- Supports the long edge of a table for stacks of steel sheet, 3000 x 1500 mm and up to 3000 kg.
- Fits between two table legs whose facing sides are 2250 mm apart.
- A 6 mm deck lies on top and is welded to it. Three deeper joists carry the deck's middle.
- Triangular ribs with 55 mm legs support the corner below each end.
- Worst load: a forklift sets the stack down edge first, so half its weight, 15 kN, lies along 3000 mm of the edge.
- The table rolls at 0.2 m/s in a dusty hall.
- 80 a year.

The edge-first stack sets the size. 15 kN over 3 m is 5 N/mm, and on a 2250 mm span taken as simply supported that gives 3.2 kN·m. A 60 x 60 x 4 mm square tube has a section modulus of 14.5 cm³, so it sees 218 MPa.

That is too near the yield of S235, so the tube is S355, with a margin of 1.6. The welded deck and the corner ribs add some more, which I don't count. A spread stack gives only about a quarter of this stress.

A square tube has a flat top for the deck's weld and a flat underside for the ribs. It is sawn square to 2250 mm, without holes, and is painted with the finished frame.

The model, in build123d:

```python
"""Low edge tube."""

from collections import namedtuple
from math import radians, tan
from build123d import *

RIGHT = (1, 0, 0)
Stock = namedtuple("Stock", "length w h wall", defaults=[0])  # lies along x about the origin; a bar has no wall
Plate = namedtuple("Plate", "x y t")  # lies on z = 0
Table = namedtuple("Table", "deck y top rail_x chain_x shaft_y motor_x stroke edge_y")
HIGH = Table(Plate(3400, 1600, 6), -3160, 830, 1648, 1560, 1120, 1380, 3160, 770)
LOW = Table(Plate(3080, 1560, 6), 0, 420, 1175, 1263, 985, -1470, -3180, 740)
LEG_X = 100
HIGH_EDGE, LOW_EDGE = (Stock(2 * t.rail_x - LEG_X, 60, 60, 4) for t in (HIGH, LOW))


def drill(bores):
    """Holes, taps at their major diameter, countersinks, and the drill's point under blind taps."""
    for kind in dict.fromkeys(b._replace(at=None) for b in bores):
        mouths = [Plane(b.at, z_dir=b.along).location for b in bores if b._replace(at=None) == kind]
        foot = (Align.CENTER, Align.CENTER, Align.MIN)
        with Locations(*mouths):
            Cylinder(kind.d / 2, kind.depth, align=foot, mode=Mode.SUBTRACT)
            if kind.sink:
                Cone(kind.sink / 2, kind.d / 2, (kind.sink - kind.d) / 2, align=foot, mode=Mode.SUBTRACT)
            if kind.blind:
                core, floor = tap_drill(kind) / 2, kind.depth + 3 * kind.pitch
                Cylinder(core, floor, align=foot, mode=Mode.SUBTRACT)
                with Locations((0, 0, floor)):
                    Cone(core, 0, core / tan(radians(59)), align=foot, mode=Mode.SUBTRACT)


def tap_drill(bore):
    return round(bore.d - bore.pitch + 0.01, 1)


def section(stock, extra=0):
    """A length of hollow section with corners of two walls' radius, or of flat bar."""
    with BuildSketch(Plane.YZ) as cut:
        if stock.wall:
            RectangleRounded(stock.w, stock.h, 2 * stock.wall)
            RectangleRounded(stock.w - 2 * stock.wall, stock.h - 2 * stock.wall, stock.wall, mode=Mode.SUBTRACT)
        else:
            Rectangle(stock.w, stock.h)
    extrude(cut.sketch.moved(Pos(-stock.length / 2 - extra, 0, 0)), stock.length + 2 * extra, dir=RIGHT)


stock = LOW_EDGE
bores = ()

with BuildPart() as p:
    section(stock)
    drill(bores)

result = p.part
```
